A clamp screw pushes a swinging jaw shut, but the jaw leans up to 6° against the screw. Design the piece between them, so that the load never sits on one edge.

Datum: the jaw's flat outer face.
- The screw is 16 mm in diameter and passes through a slot in the jaw, 17 mm wide and 24 mm long.
- The screw's shoulder is part of a ball of 16 mm radius. Its centre is 14 mm in front of the datum, and the shoulder is 25 mm in diameter.

The screw presses with 7.8 kN while it is being turned by hand, up to 11 turns each time. Grinding dust is everywhere and greasing is rare. Ten a year, two per machine.

Steel turning on steel under 7.8 kN would gall, so this is a phosphor bronze ring, turned from bar with cup and bore in one chucking.

The cup matches the ball's 16 mm radius and the back is flat. When the jaw leans, the ball turns in the cup and the back still lies flat on the jaw. Projected area in the cup is about 176 mm², which gives 44 MPa.

The bore is 20 mm for a 16 mm screw. At the back face, 14 mm from the ball's centre, that 2 mm of room allows about 8° of lean, more than the 6° needed.

The outside is 28 mm, 4 mm more than the slot's length and 11 mm more than its width, so the ring cannot sink into the slot. The ring is 4 mm thick at the rim, and the cup leaves 1.5 mm at the bore.

The part in FreeCAD (millimetres):

```python
"""Thrust washer. Its cup takes the clamp screw's ball, and its back lies flat on the jaw."""

import FreeCAD as App
import Part
from FreeCAD import Vector

THRUST_T = 4
BALL_R, BALL_Z, THRUST_BORE = 16, 10, 20  # the clamp screw's ball shoulder, its centre over the thrust washer, and the bore that lets the washer lean


def ring(outer, inner, length, edge=0.3):
    shape = Part.makeCylinder(outer / 2, length).cut(Part.makeCylinder(inner / 2, length))
    return shape.makeChamfer(edge, [e for e in shape.Edges if isinstance(e.Curve, Part.Circle)])


THRUST_WASHER = ring(28, THRUST_BORE, THRUST_T)

result = THRUST_WASHER.cut(Part.makeSphere(BALL_R, Vector(0, 0, THRUST_T + BALL_Z)))
Part.show(result)
```
